Two equal lugs hold the rear end of the top link that keeps a lifted mower from tipping forward. They belong to the frame that the loader picks up.

- The frame has an upright back plate and, in front of it and touching it, a box beam 50 mm square. Measure from the corner where the beam's top meets the back plate.
- The link's 16 mm pin lies 52 mm ahead of the back plate and 39 mm above the beam.
- The lugs' inner faces are 44 mm apart. The link's eye between them has a 22 mm radius and must swing freely.
- The link pulls forward and down with up to 8.2 kN, shock included, shared by the two.
- The pin is drawn by hand to uncouple the link.
- Above the lugs 60 mm is free, and ahead of them 30 mm.
- Weather and mud; 600 a year.

The pull runs forward and down, so the lug should hold on to both faces of the corner. It is a flat plate, 88 mm long and 78 mm high, welded along the beam's 50 mm top and up the back plate for its full height. No gusset is needed.

It is laser-cut from 8 mm S355. The hole is 17 mm, so the 16 mm pin can be drawn by hand even when it is dirty, and a hole as cut is good enough.

The front is rounded with 36 mm radii round the pin, which leaves 27.5 mm of steel ahead of the hole and 30.5 mm above and below it. Each lug carries 4.1 kN. That presses on the hole with 4,100 / (16 x 8) = 32 N/mm², and the net section beside it sees about 8 N/mm². The margin is there for wear of the hole.

The model, in FreeCAD:

```python
"""Top lug. x runs to the rear and z up; the corner where the beam's top meets the back plate is at x = 120, z = 280."""

import FreeCAD as App
import Part
from FreeCAD import Vector

HEAVY = 8
CLEAR = {6: 7, 8: 9, 10: 11, 12: 13.5, 16: 17}
FRAME_X = 120
BEAM_TOP = 280
LINK_EYE = (68, 319)

x, z = LINK_EYE
lug = Part.makeBox(
    FRAME_X - (x - 36),
    HEAVY,
    2 * (z - BEAM_TOP),
    Vector(x - 36, -HEAVY / 2, BEAM_TOP),
)
front_edges = [
    e
    for e in lug.Edges
    if e.BoundBox.XMax < x - 36 + 0.01 and e.BoundBox.ZLength < 0.01
]
lug = lug.makeFillet(36, front_edges)
eye = Part.makeCylinder(
    CLEAR[16] / 2, HEAVY + 2, Vector(x, -HEAVY / 2 - 1, z), Vector(0, 1, 0)
)
result = lug.cut(eye)
Part.show(result)
```
